- Holds both halves of a robot's plastic torso to its steel mast, at one height.
- Datum: the middle of the mast's rear face; x to the side. The mast is 40 wide.
- From the front, two plastic legs with M4 inserts end level with the mast's rear face, at x = ±88. They are screwed on from behind.
- The back of the torso goes on last. Its M4 screws also come from behind, at x = ±66, and nobody can then reach inside.
- Inside the torso there is room to x = ±140.
- A visitor may push the chest with 100 N, all of it on one leg.
- Used at waist and chest, so 240 a year.

Two sets of screws come from the same side but do different jobs, and that settles the holes. At ±88 they are plain, 4.5 wide, and the screws pull the legs against the front face. At ±66 they are tapped M4, because no nut can be held once the back is on.

A flat strip welded across the mast's rear face puts its front face level with the ends of the legs. I laser-cut it from 4 mm S235; that gives the M4 threads more than five turns.

The push of 100 N acts 68 beyond the mast's edge, so 6.8 N m. At 28 × 4 the section has 75 mm³ and sees about 91 MPa, well below yield. A length of 200 leaves 12 outside the outer holes. Corners have a radius of 6, and the strip is powder coated with the mast.

The model, in CadQuery:

```python
"""Mast tab."""

import cadquery as cq

TAB = (200, 28)
TAB_T = 4
LEG_X = 88
WELL_X = 66
CLEAR = {3: 3.4, 4: 4.5, 5: 5.5, 6: 6.6, 8: 9}

result = (
    cq.Workplane("XY")
    .box(*TAB, TAB_T, centered=(True, True, False))
    .edges("|Z")
    .fillet(6)
    .faces(">Z")
    .workplane(origin=(0, 0, TAB_T))
    .pushPoints([(side * LEG_X, 0) for side in (1, -1)])
    .hole(CLEAR[4])
    .faces(">Z")
    .workplane(origin=(0, 0, TAB_T))
    .pushPoints([(side * WELL_X, 0) for side in (1, -1)])
    .hole(4)
)
```
